This piece ties together the two side plates of a small arm's wrist and carries the servo that rolls the gripper. Origin: the wrist's pitch axis, with y along it and z toward the gripper.

The side plates' inner faces are at y ±23. Each has four M3 clearance holes, at x 6 and −7, z 22 and 44, reached from outside only. The roll servo is 24 wide; its output lies on the z axis and its tail reaches x 34. Its front face belongs at z 54, with M2 threads at x 15 and 28, y ±8. Its horn, 20 across, turns and stands out to z 60, where the gripper begins.

Behind, the forearm swings about the axis. It is 38 mm wide, and 41.2 over its screw heads, which are 4 across and turn at 17 and 29 mm radius. Torques: 1.7 N m of roll, 2.5 N m of pitch. 50 a year.

I fold a U from 2 mm 5052. Its legs lie against the inside of the side plates, and its web lies on the servo's front face, from z 54 to 56.

The legs are 42 mm apart inside, so the forearm's screw heads pass with 0.4 mm on each side. They reach down to z 16, 6 mm beyond the lower screws, and have rounded corners. The screws come from outside, so each leg has four 4.2 mm holes for clinched M3 nuts. These stand 1.5 mm further in, but the lower ones lie about 23 mm from the axis, between the circles of the forearm's heads.

The servo's tail reaches further than the legs are wide, so the web grows a tongue to x 33, 30 mm across. That way all four M2 screws find metal. A 21 mm hole lets the 20 mm horn turn freely. On the web an M2 head ends at 57.6 mm, under the gripper's face at 60.

Roll of 1.7 N m goes through the eight M3 screws into both side plates. The piece is laser-cut, folded and anodised.

The model, in CadQuery:

```python
"""Wrist bridge. It joins the cheeks and carries the roll servo, whose tail points to +x."""

import cadquery as cq

SIDES = (1, -1)
CLEAR = {2: 2.2, 2.5: 2.7, 3: 3.4, 4: 4.5, 5: 5.5, 6: 6.6}  # clearance hole for each thread
CLINCH_HOLE = {2.5: 4.2, 3: 4.2, 4: 5.4}  # for self-clinching nuts and standoffs
BRACKET_T = 2
SERVO_TAIL = 34
SERVO_W = 24
SERVO_H = 34
SERVO_HOLES = [(u, s * 8) for u in (15, 28) for s in SIDES]
HORN_D = 20
HORN_H = 6
HORN_FACE = SERVO_H / 2 + HORN_H
WRIST_YOKE = 56

CHEEK_SCREWS = [(x, z) for z in (22, 44) for x in (6, -7)]


def block(width, bottom, top, radius):
    """A block as long as the bent sheet, with its top edges along x rounded."""
    return (
        cq.Workplane("XY", origin=(0, 0, bottom))
        .box(SERVO_W + 2, width, top - bottom, centered=(True, True, False))
        .edges("|X and >Z")
        .fillet(radius)
    )


leg_end = CHEEK_SCREWS[0][1] - 6

plate = (
    cq.Workplane("XY", origin=((SERVO_TAIL - 17) / 2, 0, WRIST_YOKE - BRACKET_T))
    .box(SERVO_TAIL + 15, SERVO_W + 6, BRACKET_T, centered=(True, True, False))
    .edges("|Z")
    .fillet(3)
)

bridge = (
    block(2 * HORN_FACE, leg_end, WRIST_YOKE, 2 * BRACKET_T)
    .cut(block(2 * (HORN_FACE - BRACKET_T), leg_end, WRIST_YOKE - BRACKET_T, BRACKET_T))
    .edges("|Y and <Z")
    .fillet(3)
    .union(plate)
    .copyWorkplane(cq.Workplane("XZ", origin=(0, -HORN_FACE, 0)))
    .pushPoints(CHEEK_SCREWS)
    .hole(CLINCH_HOLE[3])
    .copyWorkplane(cq.Workplane("XY", origin=(0, 0, WRIST_YOKE)))
    .hole(HORN_D + 1)
    .copyWorkplane(cq.Workplane("XY", origin=(0, 0, WRIST_YOKE)))
    .pushPoints(SERVO_HOLES)
    .hole(CLEAR[2])
)

result = bridge
```
